Lower-leg member of a powered walking frame. All heights are below the knee's axis.

- Knee: two plates, 50 mm apart inside, with 12 mm fitted screws across at 27 and 67. A round eye of 15 mm radius turns about the knee's axis between them.
- Foot: a post of 41 × 21 mm slides inside, from below. At its longest setting its top is at 342. It is held from the rear by an M8 clamp at 382, whose 13 mm hexagon head sits in front, and by an M10 index plunger at 352, 11 mm off centre, which screws into a tapped boss, 20 mm across and 19 long, welded to the tube's rear.
- Calf support: slides outside from 90 to 200 on an M6 bolt through front and rear, guided by two 6 mm pins in front, 16 above and below it.
- Loads: 1,180 N at the foot, 108 mm inboard and up to 210 mm behind the knee; 150 N m of twist from the calf support.
- 400 a year.

A tube serves as beam, guide for the post and rail for the calf support at once. 50 × 30 × 4 fits between the knee plates and leaves 42 × 22 inside, half a millimetre round the post. It is sawn from 6061-T6, then drilled and slotted.

The top starts at 16, so the gap to the round knee eye stays 1 mm at the side walls at every angle. Over the front and rear walls it narrows from about 7 mm outside to 4 inside, still too little for a grown finger. The end at 407 still holds 65 mm of post at the longest setting.

Both slots are 6.2 wide, with 0.1 mm of play each side of the guides. The rear one also ends the support's travel. They lie on the middle of the wide faces, where they cost least in sideways bending. At the slots' top I get about 52 MPa fore and aft and 19 sideways. The twist over the slotted length is the weak spot and needs a load test.

A short slot 13.4 wide keeps the clamp's hexagon from turning.

CAD program (CadQuery, mm):

```python
"""Shank tube. Origin on the knee's axis, z up, front toward -y. The heights in HIP, CUFF_Z, CLAMP_Z and PLUNGER_Z count from the floor."""

import math
import cadquery as cq

CLEAR = {3: 3.4, 4: 4.5, 5: 5.5, 6: 6.6, 8: 9, 10: 10.5}  # ISO 273
TUBE_W = 50
TUBE_H = 30
HIP, THIGH_L = (275, 1030), 400  # the hip's axis (y, z), and the distance from hip to knee
KNEE = (HIP[0], HIP[1] - THIGH_L)
KNEE_BOLTS = (-27, -67)
KNEE_BOLT_D = 12
SHANK_WALL, SHANK_TOP, SHANK_END = 4, -16, -407  # from the knee
GUIDE_Z = (-16, 16)
GUIDE_SLOT = 6.2
SLOT_PLAY = (GUIDE_SLOT - 6) / 2
CUFF_Z = 440
CUFF_RISE = (-10, 100)
CLAMP_Z = 248
PLUNGER_X = 11
PLUNGER_Z = 278


def slot(plane, width, ends, depth):
    start, end = ends
    return (
        plane.pushPoints([(0, (start + end) / 2)])
        .slot2D(end - start + width, width, 90)
        .extrude(depth)
    )


def box_section(w, h, wall, length):
    corner = math.ceil(wall + 1)
    outer = cq.Workplane("XY").rect(w, h).extrude(length).edges("|Z").fillet(corner)
    inner = (
        cq.Workplane("XY")
        .rect(w - 2 * wall, h - 2 * wall)
        .extrude(length)
        .edges("|Z")
        .fillet(corner - wall)
    )
    return outer.cut(inner)


SHANK_SLOT = (CUFF_Z - KNEE[1] + CUFF_RISE[0] + SLOT_PLAY, CUFF_Z - KNEE[1] + CUFF_RISE[1] - SLOT_PLAY)
FRONT_SLOT = (SHANK_SLOT[0] + GUIDE_Z[0] - 0.5, SHANK_SLOT[1] + GUIDE_Z[1] + 0.5)
HEAD_SLOT_W, HEAD_SLOT = 13.4, (CLAMP_Z - KNEE[1] - 3, CLAMP_Z - KNEE[1] + 3)

front, clamp = -TUBE_H / 2, CLAMP_Z - KNEE[1]
front_face = cq.Workplane("XZ", origin=(0, front, 0))
back_face = cq.Workplane("XZ", origin=(0, -front, 0))

knee_holes = (
    cq.Workplane("YZ", origin=(-TUBE_W / 2, 0, 0))
    .pushPoints([(0, z) for z in KNEE_BOLTS])
    .circle(KNEE_BOLT_D / 2)
    .extrude(TUBE_W)
)
clamp_hole = back_face.pushPoints([(0, clamp)]).circle(CLEAR[8] / 2).extrude(SHANK_WALL)
plunger_hole = (
    back_face.pushPoints([(PLUNGER_X, PLUNGER_Z - KNEE[1])])
    .circle(CLEAR[10] / 2)
    .extrude(SHANK_WALL)
)

result = (
    box_section(TUBE_W, TUBE_H, SHANK_WALL, SHANK_TOP - SHANK_END)
    .translate((0, 0, SHANK_END))
    .cut(knee_holes)
    .cut(slot(front_face, GUIDE_SLOT, FRONT_SLOT, -SHANK_WALL))
    .cut(slot(back_face, GUIDE_SLOT, SHANK_SLOT, SHANK_WALL))
    .cut(slot(front_face, HEAD_SLOT_W, HEAD_SLOT, -SHANK_WALL))  # holds the clamp bolt's hexagon
    .cut(clamp_hole)
    .cut(plunger_hole)
)
```
